- The middle piece of a finger's last link, between two side plates. Four tendons end in it.
- Datum: pivot at x = 0, grip side +y, mid-plane z = 0.
- Side plates: inner faces at z = ±4, 14 mm wide, ending at x = 30. They hold the ends of two steel posts, 4 mm across and 10 mm long, at x = 12.5 and 25.
- Pulley at x = 0: 11 mm across, fixed to the side plates. Tendons of 0.9 mm braid leave it at radius 4.95. Two run at z = 0, one from the grip side and one from the back. Two more run at z = ±2.45, from the back and the grip side.
- Each tendon ends in an eye or a hitch round a post and must not slacken.
- The previous link has a stop face at x = 0, from 7.3 to 9 mm behind the centreline; the finger must stop straight against it.
- Loads in a static test: 300 N in a middle tendon, up to 760 N in the outer one at z = +2.45.
- Six a year.

Four tendon ends have to fit in 8 mm of width without rubbing. The two middle tendons share the front post, in a central pocket 1.85 mm thick that opens toward the pulley. The outer two go to the rear post in slots cut 2.6 mm deep from each face. A 2.8 mm web stays between them.

Where a slot crosses the central pocket, a skin of only 0.5 mm would remain, so the slot opens into the pocket there.

At the rear post, the web and the side plates' seats together give about 4.8 mm of bearing length: 760 / (4.8 × 4) = 40 MPa on average. PLA stands about 45 MPa, so it is printed solid. But an outer tendon pulls 2.45 mm off the middle, between the web and one side plate, whose seat lies 4.5 mm out. That 1 mm seat takes about 760 × 2.45 / 4.5 = 414 N, and 414 / (1 × 4) = 103 MPa: as drawn, in PLA, it crushes in the test. So the side plates' designer is asked to make the one on the +z side, beside the loaded tendon, of aluminium 6082-T6 in the same size, which yields at about 250 MPa. The finger is made only with that plate. The web's share is 346 N, or 31 MPa, which PLA stands. The post holes are drilled to 4.15 mm.

Four M1.6 set screws press the tendons' ends against their posts, two from the grip side into the rear post and one from each side into the front post. A lug 2 mm high on the back meets the previous link's stop. The pulley has 0.15 mm of clearance.

CAD program (FreeCAD, mm):

```python
"""Tip core."""

import math
import FreeCAD as App
import Part
from FreeCAD import Vector

SLIP = 0.15                         # on each side of what goes into a printed socket
TIP_LENGTH, LINK_R, TIP_R = 30, 7, 2
CORE_Z = 4
LUG_LENGTH, LUG_HEIGHT = 9, 2
PULLEY_D = 11
PULLEY_ROOT = 9
GROOVE_W = 1.85
TENDON_D = 0.9                      # pre-stretched HMPE braid (Dyneema SK99) that breaks at 1,600 N, 1,300 N in a splice
TENDON_R = (PULLEY_ROOT + TENDON_D) / 2
PULLEY_ROOM = PULLEY_D / 2 + SLIP
ANCHOR_D = 4
ANCHOR_HOLE = 4.15
EYE_R, EYE_LENGTH = ANCHOR_D / 2 + TENDON_D + 2 * SLIP, 7
SLOT_W = 1.3
SLOT_FLOOR = 1.4
SET_SCREW_D = 1.6
SET_SCREW_PILOT = 1.35
TIP_SET_SCREW_X = (17.5, 21)
SET_SCREW_Z = CORE_Z - SET_SCREW_D
TIP_SCREW, TIP_ANCHOR = (25, 0), (12.5, 0)


def boss(d, start, end):
    """A cylinder from one point to another."""
    run = end - start
    return Part.makeCylinder(d / 2, run.Length, start, run)


def line(*points):
    """The edges of an open polygon."""
    return Part.makePolygon([Vector(*point) for point in points]).Edges


def arc(start, middle, end):
    return Part.Arc(Vector(*start), Vector(*middle), Vector(*end)).toShape()


def prism(edges, start, end):
    """A closed outline in the xy plane, extruded between two heights."""
    face = Part.Face(Part.Wire(edges))
    face.translate(Vector(0, 0, start))
    return face.extrude(Vector(0, 0, end - start))


def polar(radius, degrees):
    return (radius * math.cos(math.radians(degrees)), radius * math.sin(math.radians(degrees)))


def tangent(point, side):
    """Where a tendon from a point on the x axis meets the pulley, on its grip side (1) or its back (-1)."""
    return polar(TENDON_R, math.degrees(math.acos(TENDON_R / point[0])) * side)


TIP_ENDS = [*((TIP_SCREW, plane, (TIP_SET_SCREW_X[1], LINK_R)) for plane in (1, -1)),
            *((TIP_ANCHOR, 0, (TIP_SET_SCREW_X[0], side * LINK_R)) for side in (1, -1))]
POCKET_Y = TENDON_R + SLOT_W / 2


def set_screw_line(end):
    """The point of the post's axis that a set screw aims at, and the mouth of its hole."""
    post, plane, mouth = end
    return Vector(*post, plane * SET_SCREW_Z), Vector(*mouth, plane * SET_SCREW_Z)


def tendon_slot(post, side):
    """The outline of the room for a tendon's eye and the slot to its pulley."""
    start, stop = Vector(*post, 0), Vector(*tangent(post, side), 0)
    length = (stop - start).Length
    along = (stop - start).normalize()
    across = Vector(-along.y, along.x, 0)

    def at(x, y):
        return start + along * x + across * y

    # the throat's sides leave the eye's circle here
    taper = math.degrees(math.atan2(EYE_R - SLOT_W / 2, EYE_LENGTH))
    x, y = polar(EYE_R, 90 - 2 * taper)
    return [*line(at(x, y), at(EYE_LENGTH, SLOT_W / 2), at(length, SLOT_W / 2),
                  at(length, -SLOT_W / 2), at(EYE_LENGTH, -SLOT_W / 2), at(x, -y)),
            arc(at(x, -y), at(-EYE_R, 0), at(x, y))]


# the link, with the straightening stop on its back and room for the pulley
back = -LINK_R - LUG_HEIGHT
corner_x, corner_y = TIP_LENGTH - TIP_R, LINK_R - TIP_R
bulge = TIP_R * math.sqrt(0.5)
core = prism([
    *line((0, -PULLEY_ROOM), (0, back), (LUG_LENGTH - LUG_HEIGHT, back), (LUG_LENGTH, -LINK_R), (corner_x, -LINK_R)),
    arc((corner_x, -LINK_R), (corner_x + bulge, -corner_y - bulge), (TIP_LENGTH, -corner_y)),
    *line((TIP_LENGTH, -corner_y), (TIP_LENGTH, corner_y)),
    arc((TIP_LENGTH, corner_y), (corner_x + bulge, corner_y + bulge), (corner_x, LINK_R)),
    *line((corner_x, LINK_R), (PULLEY_ROOM, LINK_R), (PULLEY_ROOM, 0)),
    arc((PULLEY_ROOM, 0), polar(PULLEY_ROOM, -45), (0, -PULLEY_ROOM)),
], -CORE_Z, CORE_Z)

# the eyes of flexor and extensor go in from the pulley's side
pocket = [*line((TIP_ANCHOR[0], EYE_R), (0, POCKET_Y), (0, -POCKET_Y), (TIP_ANCHOR[0], -EYE_R)),
          arc((TIP_ANCHOR[0], -EYE_R), (TIP_ANCHOR[0] + EYE_R, 0), (TIP_ANCHOR[0], EYE_R))]
core = core.cut(prism(pocket, -GROOVE_W / 2, GROOVE_W / 2))

for post, plane, _ in TIP_ENDS[:2]:
    slot = tendon_slot(post, -plane)
    core = core.cut(prism(slot, plane * SLOT_FLOOR, plane * CORE_Z))
    # where a slot runs over the pocket, it opens into it
    opening = prism(slot, 0, plane * SLOT_FLOOR).common(prism(pocket, -CORE_Z, CORE_Z))
    core = core.cut(opening)

for x, y in (TIP_ANCHOR, TIP_SCREW):
    core = core.cut(boss(ANCHOR_HOLE, Vector(x, y, -CORE_Z), Vector(x, y, CORE_Z)))

for post, mouth in map(set_screw_line, TIP_ENDS):
    way = (mouth - post).normalize()
    core = core.cut(boss(SET_SCREW_PILOT, mouth + way, post + way * (ANCHOR_D / 2)))

result = core.removeSplitter()
Part.show(result)
```
